The upper arm of a hand-guided manipulator rocks on a mast and carries a forearm. X runs along the arm from the shoulder pivot.

- Pivots: steel bosses, 72 mm across, set into the arm for good at X = 0 and 190. The forearm's pivot at X = 1,710 sits in two fork plates 50 mm apart, which lie on the arm's sides from X = 1,455.
- The mast leaves 60 mm of width at the shoulder. A 42 mm rod end sits 110 mm above that pivot, and the arm tilts up to 40°.
- The forearm is 80 mm deep and folds to 36.5° from this arm.
- Counterweight: 43 kg, clamped on both sides and located by a 20 mm dowel at X = −890.
- Four air tubes enter from below through a 28 mm grommet behind the mast and run inside to the forearm.
- Load at X = 1,710: 1.4 kN down, with 13 kN of pull.
- 60 a year.

A long, light beam with tubes inside calls for a rectangular hollow section. Stock 100 × 50 × 3 in S355 is sawn to 2,490 mm, and its holes are milled on a long table.

The 50 mm width matches the fork and passes the mast with 5 mm a side. The 100 mm depth still clears the rod end by 13 mm at 40°.

The weakest place is the boss hole at X = 190. There 1.4 kN × 1.52 m = 2.1 kN m gives about 120 MPa, and the pull adds 32 MPa, with the boss's own help ignored. Holes of 72.4 mm let the bosses slide in for welding.

The tube ends at X = 1,545, 165 mm short of the forearm's pivot. When the forearm folds to 36.5°, about 18 mm remains between them. The tail runs to −945 mm, past the 20.5 mm dowel hole. The tube entry is at X = −75, clear of the mast.

CAD program (build123d, mm):

```python
"""Boom. Y points up and Z across the arm, so the tube entry, at -Y, is in the underside."""

from build123d import *

BOOM = 1710
RATIO = 9
CRANK = BOOM / RATIO
BOOM_H, BOOM_W, TUBE_WALL, TUBE_CORNER, BOOM_TAIL, BOOM_END = 100, 50, 3, 6, 945, 1545
HOSE_IN = -75
HOSE_HOLE = 28
WEIGHT_AT = -890
WEIGHT_PIN = 20
WEIGHT_PLAY = 0.5
BOOM_BOSS_D = 72
BOSS_PLAY = 0.4
NEAR = (0, -1, 0)
UNDER = (Align.CENTER, Align.CENTER, Align.MAX)


def facing(origin, direction):
    return Plane(origin, z_dir=direction).location


def tube_section(width, height, x):
    """A rectangular hollow section to EN 10219 across X."""
    with BuildSketch(Plane.YZ.offset(x)) as section:
        RectangleRounded(width, height, TUBE_CORNER)
        RectangleRounded(width - 2 * TUBE_WALL, height - 2 * TUBE_WALL, TUBE_CORNER - TUBE_WALL, mode=Mode.SUBTRACT)
    return section.sketch


def bored(d, depth):
    Cylinder(d / 2, depth, align=UNDER, mode=Mode.SUBTRACT)


with BuildPart() as boom:
    extrude(tube_section(BOOM_H, BOOM_W, -BOOM_TAIL), BOOM_TAIL + BOOM_END)
    with Locations((0, 0), (CRANK, 0)):
        Hole((BOOM_BOSS_D + BOSS_PLAY) / 2)
    with Locations((WEIGHT_AT, 0)):
        Hole((WEIGHT_PIN + WEIGHT_PLAY) / 2)
    with Locations(facing((HOSE_IN, -BOOM_H / 2, 0), NEAR)):
        bored(HOSE_HOLE, TUBE_WALL)

result = boom.part
```
